- The single eye of a toy robot: it glows when a 3 mm LED flashes behind it, and looks dark when the LED is off.
- Datum: the back face of the silver ring that frames it; forward is plus.
- Ring: bore 5.16 mm, straight from 0 to 3.3 mm. Its rounded front stands highest at 4.2 mm, and the lens must not stick out beyond that.
- On the ring's back, anything beyond 6.5 mm across must stay free.
- The ring is put into the head from the front, and only glue holds it there.
- The lens goes in from behind and must not come out at the front when a child pushes or pulls at it.
- LED: 3 mm body with a domed end, 4.2 mm long in front of a 3.8 mm rim. It needs to be held centrally.
- Falls from a table; 200,000 a year.

A flange behind the ring keeps the lens from coming out forward, so the glue only has to hold it from behind. A pull on the lens goes through the flange into the ring, so the ring's own glue in the head has to stand that pull. The flange is 6 mm across and 1.1 mm thick, inside the 6.5 mm allowed.

The front is a stud, 4.9 mm across, with a 1 mm dome. It ends at 4.0 mm, 0.2 mm below the ring's crest, so the ring takes the knocks first. A little draft brings the stud to almost 5.1 mm at its foot, where it sits snugly in the bore.

A pocket from behind takes the LED: 3.2 mm across at its mouth, narrowing to 3.1 mm at 3.2 mm deep, then tapering for the dome. It centres the 3 mm LED within 0.1 mm, lets its rim rest on the flange's back, and leaves 0.9 mm of lens in front of it. A straight 3 mm pocket would have neither play nor draft: an LED a shade over 3 mm would jam or strain the lens, and the core would drag as it draws.

I mould it in smoked polycarbonate, which is tough in falls, hides the LED when it is off and still lets its light through. The gate sits on the flange's edge, out of sight.

The part in build123d (millimetres):

```python
"""Eye lens. Z points forward; the ring's back, from which the brief measures, is at Z = 8.2 (EYE_BACK)."""

import math
from build123d import *

DRAFT = math.tan(math.radians(1.5))
CORE_DRAFT = math.tan(math.radians(0.7))


def peg(at, d, z0, z1, draft=0):
    """A round pin or hole along Z, d across at z0; a positive draft narrows it toward z1."""
    base, high = Plane((*at, z0), z_dir=(0, 0, z1 - z0)), abs(z1 - z0)
    return Solid.make_cone(d / 2, d / 2 - draft * high, high, base) if draft else Solid.make_cylinder(d / 2, high, base)


def turned(profile, axis="Z", at=(0, 0, 0), radius=0, arc=360):
    """A body of revolution from (radius, place along the axis) points. About X or Y, an arc of 180 gives the half above the axis."""
    (r0, s0), (r1, s1) = profile[0], profile[-1]
    lean = math.copysign(CORE_DRAFT, s1 - s0) * (axis != "Z")  # ends that lie along the pull have draft
    points = [(0, s0 - lean * r0), *profile, (0, s1 + lean * r1)]
    section = Face(Wire.make_polygon([(r, s, 0) for r, s in points]))
    if radius:
        section = section.fillet_2d(radius, [v for v in section.vertices() if v.X > 1e-6])
    body = Solid.revolve(section, arc, Axis((0, 0, 0), (0, -1, 0)))
    return Pos(at) * {"X": Rot(0, 0, -90), "Y": Rot(0, 0, 0), "Z": Rot(90, 0, 0)}[axis] * body


def button(at, d, z0, z1, crown):
    """A round stud from z0 whose domed top, crown high, ends at z1."""
    r = d / 2
    rim, foot = (r, 0, z1 - crown), (r + DRAFT * (z1 - crown - z0), 0, z0)
    dome = Edge.make_tangent_arc((0, 0, z1), (1, 0, 0), rim)
    section = Face(Wire([dome, *Wire.make_polygon([rim, foot, (0, 0, z0), (0, 0, z1)], close=False).edges()]))
    return Pos(*at) * Solid.revolve(section, 360, Axis.Z)


EYE_TOP = 12.4
EYE_BACK = 8.2
LENS_D, LENS_FLANGE_D, LENS_FLANGE_T = 5.1, 6, 1.1  # the flange leaves the ring's back free for its gate
LED_D = 3

back = EYE_BACK - LENS_FLANGE_T
with BuildPart() as lens:
    add(button((0, 0), LENS_D - 0.2, EYE_BACK, EYE_TOP - 0.2, 1))
    add(peg((0, 0), LENS_FLANGE_D, back, EYE_BACK))
    add(turned([(LED_D / 2 + 0.1, back), (LED_D / 2 + 0.05, back + 3.2), (0.9, back + 4.2)]),
        mode=Mode.SUBTRACT)  # takes the 3 mm LED, with play and draft

result = lens.part
```
